On top of a robot's forearm, students plug in the tool's cable and three or four air hoses, and a plate is needed there to hold the socket and the hose unions on a 3 mm aluminium hood. From the socket's centre, the hood has a 21 × 13 mm opening for the socket, four 8.6 mm holes at x = ±9, y = 16 and 30 mm for the unions, and M3 threads at x = −18 and 15, y = −15.5 and 37.5 mm; the socket's 18 × 10 mm body snaps into thin sheet, and the unions have an M8 thread with a 10 mm hexagon and a nut behind the hood. Hands push plugs in with some 50 N, every lesson, on 600 arms a year.

A snap-in socket wants a thin, hard edge, and the hood is 3 mm of soft aluminium. So the plate is steel, DC01 of 1.5 mm, laser cut flat with every opening in one go. Nickel plating keeps it from rusting under students' hands.

The socket's opening is 18.2 × 10.2 mm. The hood's opening behind it is only 1.4 mm larger on each side, so the hood backs the plate almost up to the socket and 50 N of push can't bend it.

The union holes are 8.3 mm, tighter than the hood's 8.6, so the plate sets where the unions sit. Their nuts clamp plate and hood together. The outline is 42 × 62 mm with 3 mm corners, which leaves 4.5 mm from each screw's centre to the edge.

The model, in build123d:

```python
"""Outlet plate. The socket's centre is at x = 37, y = 5, and the plate lies on the hood at z = 0."""

from build123d import *

SIDES = {"+X": (1, 0, 0), "-X": (-1, 0, 0), "+Y": (0, 1, 0), "-Y": (0, -1, 0), "+Z": (0, 0, 1), "-Z": (0, 0, -1)}
CLEAR = {3: 3.4, 4: 4.5, 5: 5.5, 8: 9}


def grid(us, vs):
    return [(u, v) for u in us for v in vs]


def both(size, middle=0):
    return (middle - size, middle + size)


THIN_SHEET = 1.5
UNION_D = 8
OUTLET_AT, OUTLET_SIZE = (35.5, 16), (42, 62)
OUTLET_SCREWS = grid(both(16.5, OUTLET_AT[0]), both(26.5, OUTLET_AT[1]))
OUTLET_UNIONS = [(28, 21), (28, 35), (46, 35), (46, 21)]  # open, close, ejector, spare
OUTLET_SOCKET_AT = (37, 5)
OUTLET_SOCKET = (18, 10)


def seat(side, level, u=0, v=0):
    """A place on a face, with z pointing out of it."""
    point = [u, v]
    point.insert("XYZ".index(side[1]), level)
    return Plane(point, x_dir=(0, 1, 0) if side[1] == "X" else (1, 0, 0), z_dir=SIDES[side]).location


def seats(side, level, spots):
    return [seat(side, level, *spot) for spot in spots]


def rod(axis, radius, start, end, spots=((0, 0),), mode=Mode.ADD):
    """Cylinders along X, Y or Z."""
    with Locations(*seats("+" + axis, (start + end) / 2, spots)):
        Cylinder(radius, abs(end - start), mode=mode)


def prism(outline, axis, start, end, mode=Mode.ADD, taper=0, frame=Location()):
    """Extrudes a sketch, drawn in the other two coordinates, along X, Y or Z."""
    plane = {"X": Plane.YZ.offset(start), "Y": Plane.XZ.offset(-start), "Z": Plane.XY.offset(start)}[axis]
    way = Vector(SIDES[("+" if end > start else "-") + axis])
    way = (frame * Pos(way)).position - frame.position
    extrude(frame * (plane * outline), abs(end - start), dir=way, taper=taper, mode=mode)


def pad(size, corner, spots=((0, 0),)):
    """A sketch of rectangles with round corners."""
    with BuildSketch(mode=Mode.PRIVATE) as outline:
        with Locations(*spots):
            RectangleRounded(*size, corner)
    return outline.sketch


with BuildPart() as plate:
    prism(pad(OUTLET_SIZE, 3, [OUTLET_AT]), "Z", 0, THIN_SHEET)
    prism(pad([size + 0.2 for size in OUTLET_SOCKET], 1, [OUTLET_SOCKET_AT]), "Z", 0, THIN_SHEET, Mode.SUBTRACT)
    rod("Z", CLEAR[3] / 2, 0, THIN_SHEET, OUTLET_SCREWS, Mode.SUBTRACT)
    rod("Z", UNION_D / 2 + 0.15, 0, THIN_SHEET, OUTLET_UNIONS, Mode.SUBTRACT)

result = plate.part
```
